- Drives one rubber track of a farm robot from a hub motor. Two per machine, 20 a year.
- Datum: the motor's axis, 128.2 mm above the ground, and the face of its flange.
- Motor: a 140 mm drum passes through the flange face. The flange is 176 mm across, with six M8 holes, 12 deep, on a 156 mm circle.
- Track: 49 mm pitch at its cords, which lie in the middle of a 12 mm band; 13 mm treads outside. Its middle runs 6 mm out from the flange face.
- Drive windows in the band: 20 mm across the track and 21 mm along it at the inner face, narrowing to 15 mm 11 mm further out.
- Peak torque 250 N m, both ways.
- Runs in mud and grit against steel cores.

Taking 25 mm of tread and band from the axis height leaves 103.2 mm to the track's inner face. The cords run 6 mm further out, at 109.2 mm, and 2π × 109.2 / 49 gives 14 teeth.

Grit between tooth and steel core wears the flanks, so the ring is 450 HB plate. A flat profile lets the laser cut it with no gear cutting. At 12 mm thick it has 4 mm each side in the window. The teeth taper from 16 mm at the band's inner face to 8 mm and stand 11 mm high, so they stay inside the band. At the root that leaves 2.5 mm of play on each flank.

Peak pull is 250 / 0.109 = 2.3 kN. On one tooth, 6 mm up, that bends the root to 6 × 2,300 × 6 / (12 × 16²) = 27 MPa.

The 140.4 mm bore centres on the drum, and six 9 mm holes take the M8 screws.

The part in FreeCAD (millimetres):

```python
"""Sprocket."""

import math
import FreeCAD as App
import Part
from FreeCAD import Vector

Z = Vector(0, 0, 1)
CLEAR = {3: 3.4, 4: 4.5, 5: 5.5, 6: 6.6, 8: 9, 10: 11}  # ISO 273 medium
TRACK_T = 12
LINK = 49
SPROCKET_TEETH = 14
SPROCKET_T = 12
TOOTH_H = 11
WHEEL_R = SPROCKET_TEETH * LINK / (2 * math.pi) - TRACK_T / 2  # the track keeps its pitch at the cords, in the middle of the band
DRUM_D = 140
SPROCKET_PCD = 156


def sin(angle):
    return math.sin(math.radians(angle))


def cos(angle):
    return math.cos(math.radians(angle))


def polar(r, angle):
    return r * cos(angle), r * sin(angle)


def circle_of(count, pcd, start=0):
    return [polar(pcd / 2, start + 360 * k / count) for k in range(count)]


def level(points, z):
    return [Vector(x, y, z) for x, y in points]


def pegs(points, way, d, length):
    return [Part.makeCylinder(d / 2, length, p, way) for p in points]


def disc(d, z0, z1):
    return Part.makeCylinder(d / 2, z1 - z0, Vector(0, 0, z0), Z)


def outline(points):
    corners = level(points, 0)
    return Part.Face(Part.makePolygon(corners + corners[:1]))


tooth = outline([(WHEEL_R - 3, -9), (WHEEL_R + TOOTH_H, -4), (WHEEL_R + TOOTH_H, 4), (WHEEL_R - 3, 9)])
tooth = tooth.extrude(Z * SPROCKET_T)
teeth = [tooth.rotated(Vector(), Z, 90 + 360 * k / SPROCKET_TEETH) for k in range(SPROCKET_TEETH)]

# the seam of the wheel lies under the first tooth
wheel = disc(2 * WHEEL_R, 0, SPROCKET_T).rotated(Vector(), Z, 90)
part = wheel.multiFuse(teeth).removeSplitter()
part = part.cut(disc(DRUM_D + 0.4, 0, SPROCKET_T))
for hole in pegs(level(circle_of(6, SPROCKET_PCD), 0), Z, CLEAR[8], SPROCKET_T):
    part = part.cut(hole)

result = part
Part.show(result)
```
